Design the core of a small rail wheel. There are eight in each carriage, so 96 a year.

All positions are from the wheel's mid-plane. Two sealed ball bearings, 12 × 28 × 8, have their outer faces at ±21. Their outer rings turn with the wheel. A urethane tyre 50 wide surrounds the hub and is bonded to it. The tyre rolls on Ø68.4 and needs at least 6 mm of urethane under that line.

Some wheels also take a toothed pulley on one side. It is centred on a Ø34 boss and held by three M4 screws on a 44 mm circle. We want one hub for all positions.

The wheel carries up to 172 N and passes up to 5.4 N·m from pulley to tyre. The place is dry and indoors.

Everything here is round about one axis, so the hub is turned from 6061-T6 bar, with a bearing seat bored from each end.

The rim is Ø54, which leaves 7.2 mm of urethane under the rolling line. It is 39 wide with 1 mm chamfers: the bond area is π × 54 × 37 = 6,300 mm², and 5.4 N·m loads it with only about 0.03 MPa.

Each seat is Ø27.98 and 8 deep, a light press, because the outer rings turn under load and would creep if loose. Between the seats a Ø24 bore leaves 2 mm shoulders, 26 mm apart.

The Ø34 boss stands 1.5 mm out of each side of the rim and leaves 3 mm of wall round the bearing. The three M4 threads, 12 deep, are made in every hub, so there is only one piece to stock.

The part in CadQuery (millimetres):

```python
"""Wheel hub."""

import cadquery as cq

HUB_D, HUB_W, HUB_BOSS_D, HUB_BOSS_W, HUB_BORE, HUB_PCD = 54, 39, 34, 42, 24, 44
WHEEL_BEARING_D = 28
WHEEL_BEARING_W = 8
WHEEL_SEAT_D = WHEEL_BEARING_D - 0.02


def make_wheel_hub():
    boss = cq.Workplane("XY").cylinder(HUB_BOSS_W, HUB_BOSS_D / 2)
    hub = (
        cq.Workplane("XY")
        .cylinder(HUB_W, HUB_D / 2)
        .faces("|Z")
        .edges()
        .chamfer(1)
        .union(boss)
    )

    # bore with a bearing seat at each end
    hub = hub.faces(">Z").workplane().cboreHole(HUB_BORE, WHEEL_SEAT_D, WHEEL_BEARING_W)
    hub = hub.faces("<Z").workplane().hole(WHEEL_SEAT_D, WHEEL_BEARING_W)
    hub = hub.faces(">Z or <Z").edges().chamfer(0.4)

    # tapped holes; a thread is drawn at its major diameter
    screws = (
        cq.Workplane("XY", origin=(0, 0, -HUB_W / 2))
        .polarArray(HUB_PCD / 2, 90, 360, 3)
        .circle(4 / 2)
        .extrude(12)
    )
    return hub.cut(screws)


result = make_wheel_hub()
```
